A robot's head nods on two ball bearings, one in each sheet-metal cheek of its frame. The cheek is too thin to hold a bearing, so each needs a hub. One design must serve both sides.

Distances are from the cheek's outer face:
- Cheek: 2.28 mm thick, with a 36.2 mm hole and four 4.5 mm holes on a 46 mm circle.
- Bearing: 608, 22 mm outside, 7 mm wide, its outer face 5 mm out. Its outer ring turns with the head.
- A 12 mm spacer reaches the inner ring from inside.
- On one side a clutch with a 36 mm bore stands against the cheek's inner face and must be centred too; M4 screws come through it and the cheek from inside.
- Load: up to 200 N across the axis.
- 400 a year.

A stepped ring does all of this, and it is quickly turned from aluminium bar.

The 60 mm flange is 5 mm thick and lies on the outside of the cheek. Four M4 threads go right through it on the 46 mm circle, so the screws from inside need no nuts.

A 35.95 mm spigot passes the cheek and stands 9 mm beyond its inner face. That centres the clutch where there is one; on the other side it does no harm, and the two hubs stay alike.

The bearing seat is bored from outside, 7 mm deep, so the bearing ends flush with the flange. It is 21.99 mm, a light press, because the outer ring turns with the head and must not creep. Behind it an 18 mm bore leaves a 2 mm shoulder for the outer ring and lets the 12 mm spacer through. The 200 N bear on 22 × 7 mm, little more than 1 MPa.

The model, in OpenSCAD:

```openscad
// Tilt hub. z runs outward from the robot's middle plane; the cheek's outer face is at z = 61.28.

$fn = 96;
eps = 0.01;

SHEET = 2.28;
LEAD_IN = 0.5;
SLIP = 0.05;
PRESS = 0.01;
GEAR_W = 10;
HUB_BORE = 36;
HUB_PCD = 46;
SERVO_RISE = 13;
YOKE_INSIDE = 36;
TILT_BEARING = [8, 12.5, 22, 7];
HUB_FLANGE = [60, 5];
CHEEK_X = YOKE_INSIDE + SERVO_RISE + GEAR_W;

HUB_X = CHEEK_X + SHEET + HUB_FLANGE[1];
TILT_BEARING_X = HUB_X - TILT_BEARING[3];

module bolt_circle(diameter) {
    for (angle = [45, 135, 225, 315])
        rotate([0, 0, angle]) translate([diameter / 2, 0, 0]) children();
}

module tilt_hub() {
    seat = (TILT_BEARING[2] - PRESS) / 2;
    spigot = (HUB_BORE - SLIP) / 2;
    inner = CHEEK_X - GEAR_W + 1;
    flange = HUB_FLANGE[0] / 2;

    difference() {
        rotate_extrude()
            polygon([
                [seat - 2, inner],
                [spigot - LEAD_IN, inner],
                [spigot, inner + LEAD_IN],
                [spigot, CHEEK_X + SHEET],
                [flange, CHEEK_X + SHEET],
                [flange, HUB_X - LEAD_IN],
                [flange - LEAD_IN, HUB_X],
                [seat + LEAD_IN, HUB_X],
                [seat, HUB_X - LEAD_IN],
                [seat, TILT_BEARING_X],
                [seat - 2, TILT_BEARING_X]
            ]);
        translate([0, 0, CHEEK_X + SHEET - eps])
            bolt_circle(HUB_PCD)
                cylinder(d = 4, h = HUB_FLANGE[1] + 2 * eps);
    }
}

tilt_hub();
```
